This jaw hooks under the right long edge of a disposable comb and must hold it against at least 15 N. A mirrored jaw holds the other edge.

Datum is the comb's middle at its upper face. The flange's edge is at x = 42.74 and its underside at z = -2. The jaw is carried by a shaft with its axis at x = 47, z = 6. The shaft has a flat at x = 43.71 with M2.5 threads at y = ±48. Shut, the jaw rests against the edge of a backing plate at x = 43.1. Turned 29 degrees, it must clear the flange.

A spring across to the other jaw hooks in at y = 68.2, z = -13. It pulls with 5 N when shut and 11 N when open. A cross bar fills y = 64.2 to 72.2 down to z = -4. With the comb lowered, a plate's side stands at x = 40.7. Ethanol and reagents may splash it. Make 400 a year.

Only 0.61 mm lies between the shaft's flat and the backing plate, and that sets the sheet. I laser-cut the jaw from 0.61 mm quarter-hard stainless 304, bend it once and passivate it.

The lip is 84 mm long, so it supports most of the flange's edge. Its upper face is at z = -2.05, and it reaches 1.5 mm under the flange while staying 0.5 mm outside the plate. The lip bears about 5 mm from the axis and the spring pulls at 19 mm, so the jaw gives way only above 5 x 19 / 5 = 19 N. At 29 degrees the lip is about 3 mm outside the flange.

A gap of 1.5 mm between lip and tail lets the lip be bent.

A tail passes 1 mm under the cross bar to the spring, clear of comb and plate. At its root it is 11.5 mm wide. With the jaw open it sees 11 x 8.8 / (11.5 x 0.61² / 6) = 136 MPa there. The web sees more beside the head of the screw at y = 48, where 16 mm of sheet carries the pull at 25 mm: 11 x 25 / (16 x 0.61² / 6) = 277 MPa. Annealed 304 yields at about 210 MPa and would stay bent, so the sheet must be quarter-hard, which yields at about 515 MPa.

CAD program (build123d, mm):

```python
"""Right jaw."""

from build123d import *

THIN = 0.61
BAR_Y = 68.2
BAR_W = 8
BAR_LOW = -4
PIVOT = (47, 6)
WEB_X = 43.1
HOOK_Y = 42
JAW_SCREW_Y = 48
TAIL_HOLE_Z = -13
RIGHT = (1, 0, 0)
SIDES = (1, -1)


def bent(corners, t, radius=1):
    """The section of a sheet t thick that lies to the left of these corners; the inside radius is in thicknesses."""
    p = [Vector(c) for c in corners]
    along = [(b - a).normalized() for a, b in zip(p, p[1:])]
    left = [Vector(-v.Y, v.X) for v in (along[0], *along, along[-1])]
    q = [c + (a + b) * (t / (1 + a.dot(b))) for c, a, b in zip(p, left, left[1:])]
    with BuildSketch(mode=Mode.PRIVATE) as s:
        Polygon(*p, *reversed(q), align=None)
        for k in range(1, len(p) - 1):
            outer, inner = (p[k], q[k]) if along[k - 1].cross(along[k]).Z > 0 else (q[k], p[k])
            fillet(s.vertices().sort_by_distance(inner)[0], radius * t)
            fillet(s.vertices().sort_by_distance(outer)[0], (radius + 1) * t)
    return s.sketch


SHAFT_L = BAR_Y - BAR_W / 2 - 0.1

back, hook, top, tail = WEB_X + THIN, -2.05 - THIN, PIVOT[1] + 3.5, TAIL_HOLE_Z - 2.5
with BuildPart() as p:
    with BuildSketch(Plane.YZ.offset(WEB_X)):
        Polygon((-52, hook + 2 * THIN), (HOOK_Y + 1.5, hook + 2 * THIN), (HOOK_Y + 1.5, BAR_LOW - 1), (SHAFT_L - 6, tail), (BAR_Y + 3, tail), (BAR_Y + 3, BAR_LOW - 1),
                (SHAFT_L - 1, BAR_LOW - 1), (SHAFT_L - 1, top), (-52, top), align=None)
        with Locations(*[(s * JAW_SCREW_Y, PIVOT[1]) for s in SIDES]):
            Circle(2.7 / 2, mode=Mode.SUBTRACT)
        with Locations((BAR_Y, TAIL_HOLE_Z)):
            Circle(0.8, mode=Mode.SUBTRACT)
    extrude(amount=THIN, dir=RIGHT)
    extrude(Plane.XZ * bent([(back - 2.5, hook), (back, hook), (back, 2)], THIN), HOOK_Y, both=True)

result = p.part
```
